- Stops a shaft-mounted gearbox from turning with its shaft.
- Datum: the gearbox's output axis and its mounting face.
- The face has four M10 threads, 18 mm deep, on an 84 mm square. A 55 mm hollow shaft turns in the middle.
- A bearing unit leaves 35 mm free in front of the face.
- The far end holds a rubber bush with a steel shell, 50.08 mm across and 40 long, centred 230 mm along and 100 mm up from the axis. Its middle lies 5 mm in front of the face.
- Torque: 360 N m in either direction when the brake drops.
- The shell must not creep in its seat.
- 40 a year.

The bush is √(230² + 100²) = 251 mm from the axis, so 360 N m becomes 1.44 kN there. The bush's middle lies 5 mm off the gearbox face, and a flat 10 mm plate on that face has its own middle in the same plane. The load therefore doesn't twist it.

The outline is a 150 mm ring and an 80 mm eye joined by tangents. The ring leaves 10 mm outside the bolt holes, and its 64 mm bore clears the turning shaft by 4.5 mm. Where the arm leaves the ring it is about 130 mm deep and bends at only 9 MPa, so stiffness comes free.

S355 plate is laser-cut with the eye undersized. The eye is then milled and bored to 50 H7, since a laser edge would not hold a press fit. H7 allows at most 0.025 mm over 50, so the 50.08 mm shell keeps 0.055 to 0.08 mm of press. The bore is masked for powder coating. So are the ring's gearbox side and a 24 mm spot under each bolt head, since paint there would creep and slacken the bolts.

The model, in CadQuery:

```python
"""Torque arm, from the output axis; its side at z = 10 lies on the gearbox's mounting face."""

import cadquery as cq
import math

TRAVEL_UNIT_BOLTS = 84
ARM_T, ARM_RING_D, ARM_BORE, ARM_REACH, ARM_RISE, ARM_EYE_D = 10, 150, 64, 230, 100, 80
BUSH_D = 50
CLEAR = {4: 4.5, 5: 5.5, 6: 6.6, 8: 9, 10: 11, 12: 13.5, 16: 17.5}


def make_torque_arm():
    lean = math.atan2(ARM_RISE, ARM_REACH)
    spread = math.acos((ARM_RING_D - ARM_EYE_D) / 2 / math.hypot(ARM_REACH, ARM_RISE))

    def ring(angle):
        return (ARM_RING_D / 2 * math.cos(angle), ARM_RING_D / 2 * math.sin(angle))

    def eye(angle):
        return (ARM_REACH + ARM_EYE_D / 2 * math.cos(angle), ARM_RISE + ARM_EYE_D / 2 * math.sin(angle))

    arm = (
        cq.Workplane("XY")
        .moveTo(*ring(lean + spread))
        .threePointArc(ring(lean + math.pi), ring(lean - spread))
        .lineTo(*eye(lean - spread))
        .threePointArc(eye(lean), eye(lean + spread))
        .close()
        .extrude(ARM_T)
    )
    return (
        arm.faces(">Z").workplane(origin=(0, 0, 0))
        .hole(ARM_BORE)
        .faces(">Z").workplane(origin=(0, 0, 0))
        .rarray(TRAVEL_UNIT_BOLTS, TRAVEL_UNIT_BOLTS, 2, 2)
        .hole(CLEAR[10])
        .faces(">Z").workplane(origin=(0, 0, 0))
        .pushPoints([(ARM_REACH, ARM_RISE)])
        .hole(BUSH_D)  # H7, for the rubber bush
    )


result = make_torque_arm()
```
